Background: a 60 g toy quadcopter stands on two sets of insect legs, one along each side of its battery. This is the left set.

Datum: the floor, midway between the four rotors; x to the left, y toward the tail, z up, in mm.
- Two pads of the chassis face down at z = 14.2 and reach out to x = 16. One has a plain 1.6 hole at (14.2, −5), the other a 1.1 pilot hole at (14.3, 7.5).
- The battery's bay ends at x = 12.5; the battery leaves downward, so stay outside that.
- The foam belly above lies at z = 19.6 − 0.149y.
- Hide the pads from the side.
- With its mirror image, the feet must span at least 50 fore and aft and 60 across.
- One foot must carry the whole craft without lasting bend. Falls from 1.5 m must not shatter it.
- Needed: 100,000 a year.

Legs that meet the floor in every crash should bend before they break, so the part is PP, injection moulded in one piece with its three legs.

The bar is a thin tray, open toward the battery: a 1 mm floor under the pads, and an outer wall of about 0.95 mm that hides them and follows the slope of the belly 0.1 mm below it. A 1.5 mm peg enters the plain hole and a screw goes through a 1.6 mm hole into the other, so one screw is enough to hold the bar and keep it from turning.

The legs are 2.5 mm rounds with knees of 3 mm radius and 2.6 mm ball toes. The toes stand at y = −32, −2 and 27, and the middle one at x = 35, which gives spans of 59 and 70 mm. The whole 0.6 N on the front toe, 25 mm out, gives 15 / 1.53 = 10 MPa in the round, about a third of PP's yield stress. Flat webs widen the front and rear legs at their roots. Falls remain to be tested.

The model, in CadQuery:

```python
"""Left leg bar."""

import math
import cadquery as cq

WALL = 1  # the tray's floor
DRAFT = 1
THIN_WALL = 0.8  # PP
WING_PITCH = 8.5
BELLY_Z = 19.6
BATTERY_W = 22
BAY_PLAY = 0.2
SKIRT_T = 1.3
BAY_X = BATTERY_W / 2 + BAY_PLAY + SKIRT_T
CLEAR_D = 1.6
BAR_X, BAR_Y, BAR_Z = (BAY_X + 0.1, 17), (-9, 17.5), 14.2
BAR_SCREW, BAR_PEG = (14.3, 7.5), (14.2, -5)
LEG_D, KNEE_R, TOE_D = 2.5, 3, 2.6
LEGS = [((14.2, -8.4), -66, [(15.5, BAR_Z), (22, TOE_D / 2), (26, TOE_D / 2)]),
        ((16.6, -1.4), -2, [(4, BAR_Z), (11.5, 12.8), (14.6, TOE_D / 2), (18.6, TOE_D / 2)]),
        ((15.5, 13.8), 54, [(2, BAR_Z), (9.5, 11.6), (12.6, TOE_D / 2), (16.6, TOE_D / 2)])]
THIGHS = {0: [(1, BAR_Z, 4.4), (11, BAR_Z, 2)], 2: [(1.5, BAR_Z, 5.6), (8.3, 12, 2)]}  # webs on the outer legs: reach, height, width


def tan(angle):
    return math.tan(math.radians(angle))


def belly_z(y):
    return BELLY_Z - y * tan(WING_PITCH)


def slab(x0, x1, y0, y1, z0, z1, draft=DRAFT):
    """A rectangle in plan, true at z0 and narrower toward z1."""
    plane = cq.Plane(((x0 + x1) / 2, (y0 + y1) / 2, z0), (1, 0, 0), (0, 0, math.copysign(1, z1 - z0)))
    return cq.Workplane(plane).rect(x1 - x0, y1 - y0).extrude(abs(z1 - z0), taper=draft)


def leg_plane(root, heading):
    c, s = math.cos(math.radians(heading)), math.sin(math.radians(heading))
    return cq.Plane((*root, 0), (c, s, 0), (s, -c, 0))


def leg_path(root, heading, knees):
    plane = leg_plane(root, heading)
    points = [plane.toWorldCoords((r, z, 0)) for r, z in [(0, BAR_Z), *knees]]
    return cq.Workplane(obj=cq.Wire.makePolygon(points).fillet(KNEE_R))


def make_left_leg_bar():
    (x0, x1), (y0, y1) = BAR_X, BAR_Y
    bar = slab(x0, x1, y0, y1, BAR_Z, BAR_Z + 8, 0.5)

    # the pocket, drawn at its wide top
    inset, grow = THIN_WALL + 0.15, 9 * tan(0.5)
    bar = bar.cut(slab(x0 - 1 - grow, x1 - inset + grow, y0 + inset - grow, y1 - inset + grow, BAR_Z + 9, BAR_Z, 0.5))

    # the top follows the belly
    belly = (
        cq.Workplane("YZ")
        .polyline([(-20, belly_z(-20) - 0.1), (30, belly_z(30) - 0.1), (30, 40), (-20, 40)])
        .close()
        .extrude(30)
    )
    bar = bar.cut(belly).union(slab(x0, x1, y0, y1, BAR_Z, BAR_Z - WALL, 2))

    for root, heading, knees in LEGS:
        plane = leg_plane(root, heading)
        start = cq.Plane((*root, BAR_Z), plane.zDir, plane.xDir)
        leg = cq.Workplane(start).circle(LEG_D / 2).sweep(leg_path(root, heading, knees))
        toe = cq.Workplane("XY", origin=plane.toWorldCoords((*knees[-1], 0)).toTuple()).sphere(TOE_D / 2)
        bar = bar.union(leg).union(toe)

    for k, rows in THIGHS.items():
        plane = leg_plane(*LEGS[k][:2])
        sections = [
            cq.Wire.makeEllipse(w / 2, 0.9, plane.toWorldCoords((r, z, 0)), plane.xDir, plane.zDir)
            for r, z, w in rows
        ]
        bar = bar.union(cq.Workplane(obj=cq.Solid.makeLoft(sections, True)))

    peg_r = (CLEAR_D - 0.1) / 2
    peg = cq.Solid.makeCone(peg_r, peg_r - 2.5 * tan(DRAFT), 2.5, cq.Vector(*BAR_PEG, BAR_Z))
    screw = cq.Workplane("XY", origin=(*BAR_SCREW, BAR_Z - 2)).circle(CLEAR_D / 2).extrude(3)
    return bar.union(cq.Workplane(obj=peg)).cut(screw)


result = make_left_leg_bar()
```
